Four toy tools hang upright from a shelf on the backboard of a toy workbench, and a three-year-old must be able to slide each one out toward the front. Measured from the shelf's middle, the hammer is at -100 mm (12 mm shaft, head 44 mm wide), the wrench at -39 mm (handle up to 27 mm wide, round head 53 mm), the spanner at 34 mm (neck 19 mm, round head 51 mm) and the handsaw at 87 mm (blade 41 mm, grip reaching 27 mm left and 46 mm right). They hang between 26 and 46 mm out from the backboard, which is 9 mm thick and can be reached from behind. Two brackets, 10 mm thick and 47 mm long, support the shelf from below at 119 mm to each side. The tools together weigh under 2 N. Indoor use; 20,000 a year.

Tools that come out forward need slots open at the front edge. They are 22, 34, 24 and 44 mm wide: each passes its shaft or blade with 3 to 10 mm to spare, yet is narrower than the head above it.

The shelf is 9 mm plywood, 258 mm long and 55 mm deep. Its slots are 38 mm deep and end 17 mm from the backboard, behind the rearmost tool. Plywood suits the narrow fingers beside them, the thinnest being 18 mm wide, because some of its plies always run along the finger.

Three 2 mm pilot holes in the rear edge take 3 × 25 mm screws from behind. They are 17 mm deep and stand at -72, 0 and 56 mm, in line with the fingers and clear of the slots.

One routing set-up cuts it all except the pilots, which are drilled in a jig. Slot corners and front corners have a 5 mm radius, and the upper edges are rounded to 1.5 mm. It is painted.

The model, in FreeCAD:

```python
"""Rack."""

import FreeCAD as App
import Part
from FreeCAD import Vector

EDGE = 1.5
CORNER = 2
EASED = 0.7  # an edge that the router can't reach from above is sanded round
PILOT = 2
BACK_T = 9
RACK_L = 258
RACK_W = 55
RACK_T = 9
RACK_R = 5
RACK_SLOT_DEPTH = 38
RACK_SLOTS = {"hammer": (-100, 22), "wrench": (-39, 34), "spanner": (34, 24), "handsaw": (87, 44)}  # middle, width
RACK_SCREW_X, RACK_SCREW_L = (-72, 0, 56), 25
RACK_PILOT = RACK_SCREW_L - BACK_T + 1
TOL = 0.001


def upright(part):
    """The vertical edges of a board that is not yet softened."""
    return [e for e in part.Edges if e.BoundBox.ZLength > RACK_T / 2]


def soften(part, radius=EDGE):
    """A board that is routed from its top alone."""
    top = part.BoundBox.ZMax
    part = part.makeFillet(radius, [e for e in part.Edges if e.CenterOfMass.z > top - TOL])
    return part.makeFillet(EASED, [e for e in part.Edges if e.CenterOfMass.z < TOL])


rack = Part.makeBox(RACK_L, RACK_W, RACK_T, Vector(-RACK_L / 2, -RACK_W, 0))
for x, width in RACK_SLOTS.values():
    slot = Part.makeBox(width, 2 * RACK_SLOT_DEPTH, RACK_T, Vector(x - width / 2, -RACK_W - RACK_SLOT_DEPTH, 0))
    slot = slot.makeFillet(RACK_R, upright(slot))
    rack = rack.cut(slot)
rack = rack.makeFillet(RACK_R, [e for e in upright(rack) if e.CenterOfMass.y < -RACK_W + TOL])
rack = rack.makeFillet(CORNER, [e for e in upright(rack) if e.CenterOfMass.y > -TOL])
rack = soften(rack)

pilots = [
    Part.makeCylinder(PILOT / 2, RACK_PILOT, Vector(x, 0, RACK_T / 2), Vector(0, -1, 0))
    for x in RACK_SCREW_X
]
rack = rack.cut(pilots)

result = rack
Part.show(result)
```
